This is the outer shell of an incubator's insulated door, which swings 120° and shows the cultures through a 400 × 480 mm view. From the centre of the door's front face, the cabinet's top is 364 mm up and a console 368 mm down; hinge leaves lie against the right edge and a latch against the left, each 284 mm out, the hinges' M5 screws at heights of ±190 and ±286 mm into tapped plates, the latch's at 12 and 100 mm and its 6 mm pivot pins at 38 and 62 mm, all 25.5 mm behind the face. Inside go 54 mm of glazing (430 × 510 mm, 4.7 kg) and a 564 × 720 mm inner skin, held by M4 screws (ends ±200 mm, sides ±238 mm) 45.5 mm behind the face, whose back, 56.5 mm behind it, must meet the gasket alone; it meets 70% ethanol, and 400 are built yearly.

At 400 a year a folded pan needs no press tool: 1.5 mm steel DC01, laser-cut, folded and powder coated.

It measures 568 × 724 mm, which meets hinges and latch at both edges and leaves 2 mm below the cabinet's top and 6 mm above the console.

Its depth of 55.5 mm is the 54 mm of glazing plus the front sheet. The rim so ends 1 mm short of the inner skin's back, and only the skin touches the gasket.

The 400 × 480 mm opening overlaps the glass by 15 mm all round, which gives the glazing a seat. Its corners have 20 mm radii. The pan's own corners meet edge to edge, unwelded.

The hinge holes are 5.5 mm clearance holes, as 1.5 mm of sheet would hold less than two M5 threads. At the latch, 6.4 mm holes take clinch nuts, and two 6.1 mm holes carry the inner ends of the pivot pins. All four are plugged while the pan is coated: at 0.06 to 0.08 mm a side, the powder would narrow the 6.1 mm holes to 5.94 to 5.98 mm, too tight for 6 mm pins, and clinch nuts need bare steel.

The model, in FreeCAD:

```python
"""Door pan, placed as in the cabinet: z = 0 is the ground, y runs to the front, and the centre of the door's front face is at (0, 685.5, 590).

Seen from the front, +x (RIGHT) points to the left: the hinges are at -x and the latch at +x.
"""

import math

import FreeCAD as App
import Part
from FreeCAD import Vector

UP = Vector(0, 0, 1)
RIGHT = Vector(1, 0, 0)
SIDES = (-1, 1)
DEPTH = 620
T = 1.5
STAINLESS = 1
CLINCH_HOLE = 6.4
FLOOR = 275
CEILING = 905
MID = (FLOOR + CEILING) / 2
DOOR = (568, 724)
DOOR_IN = 629
DOOR_FACE = 685.5
DOOR_HALF = DOOR[0] / 2
WINDOW = (400, 480)
EDGE_X = 298
HINGE_Y = 690
HINGE_Z = (MID - 238, MID + 238)
LEAF_PITCH = 96
SKIN_ENDS = [(s * 200, DOOR_IN + 11, MID + u * DOOR[1] / 2) for u in SIDES for s in SIDES]
SKIN_SIDES = [(s * DOOR_HALF, DOOR_IN + 11, z) for s in SIDES for z in HINGE_Z]  # they close the door's box at the hinges
HINGE_SCREWS = [(-EDGE_X, DEPTH, z + s * LEAF_PITCH / 2) for z in HINGE_Z for s in SIDES]
LEAF_SCREWS = [(-DOOR_HALF, HINGE_Y - 30, z) for _, _, z in HINGE_SCREWS]
PIVOT_Y = 660
PIVOT_Z = 652
HANDLE_Z = -24
PIVOTS = [(0, 0), (0, HANDLE_Z)]
SPIGOT = 6
LATCH_HOLES = [(0, -50), (0, 38)]
LATCH_SCREWS = [(DOOR_HALF, PIVOT_Y + y, PIVOT_Z + z) for y, z in LATCH_HOLES]


def holes(shape, d, points, way=UP, reach=12):
    """Holes that reach to both sides of their points."""
    return shape.cut([Part.makeCylinder(d / 2, 2 * reach, Vector(*p) - way * reach, way) for p in points])


def trough(half, bottom, height, r, v):
    """A solid block from -v to v along y, with its two lower edges rounded."""
    c = half - r
    z = bottom + r
    k = r * math.sqrt(0.5)
    edges = [
        Part.LineSegment(Vector(-half, -v, height), Vector(-half, -v, z)).toShape(),
        Part.Arc(Vector(-half, -v, z), Vector(-c - k, -v, z - k), Vector(-c, -v, bottom)).toShape(),
        Part.LineSegment(Vector(-c, -v, bottom), Vector(c, -v, bottom)).toShape(),
        Part.Arc(Vector(c, -v, bottom), Vector(c + k, -v, z - k), Vector(half, -v, z)).toShape(),
        Part.LineSegment(Vector(half, -v, z), Vector(half, -v, height)).toShape(),
        Part.LineSegment(Vector(half, -v, height), Vector(-half, -v, height)).toShape(),
    ]
    return Part.Face(Part.Wire(edges)).extrude(Vector(0, 2 * v, 0))


def bent(length, height, t, v):
    """A sheet bent to a U, from -v to v along y. The inside radius is t."""
    return trough(length / 2, 0, height, 2 * t, v).cut(trough(length / 2 - t, t, height, t, v))


def tray(length, width, height, t):
    """A pan that stands on z = 0. Closed corners meet edge to edge, unwelded."""
    parts = []
    for angle, a, b in ((0, length, width), (90, width, length)):
        u, v = (a - t) / 2, b / 2 - 2 * t
        wall = b - 2 * t - 0.4
        pieces = [bent(a, height, t, v)]
        for s in SIDES:
            pieces.append(Part.makeBox(t, wall, height - 2 * t, Vector(s * u - t / 2, -wall / 2, 2 * t)))
        parts += [p.rotated(Vector(0, 0, 0), UP, angle) for p in pieces]
    return parts[0].fuse(parts[1:]).removeSplitter()


def slab(length, width, t, r=1):
    box = Part.makeBox(length, width, t, Vector(-length / 2, -width / 2, 0))
    return box.makeFillet(r, [e for e in box.Edges if e.BoundBox.ZLength > t / 2])


DOOR_ON = App.Placement(Vector(0, DOOR_FACE, MID), App.Rotation(RIGHT, 90))  # z runs into the door

part = tray(*DOOR, DOOR_FACE - DOOR_IN - STAINLESS, T)
part = part.cut(slab(*WINDOW, T, 20))
part = part.transformed(DOOR_ON.toMatrix())
part = holes(part, 5.5, LEAF_SCREWS, RIGHT)
part = holes(part, CLINCH_HOLE, LATCH_SCREWS, RIGHT)
part = holes(part, SPIGOT + 0.1, [(DOOR_HALF, PIVOT_Y + y, PIVOT_Z + z) for y, z in PIVOTS], RIGHT)
part = holes(part, 4.5, SKIN_ENDS)
part = holes(part, 4.5, SKIN_SIDES, RIGHT)

result = part.removeSplitter()
Part.show(result)
```
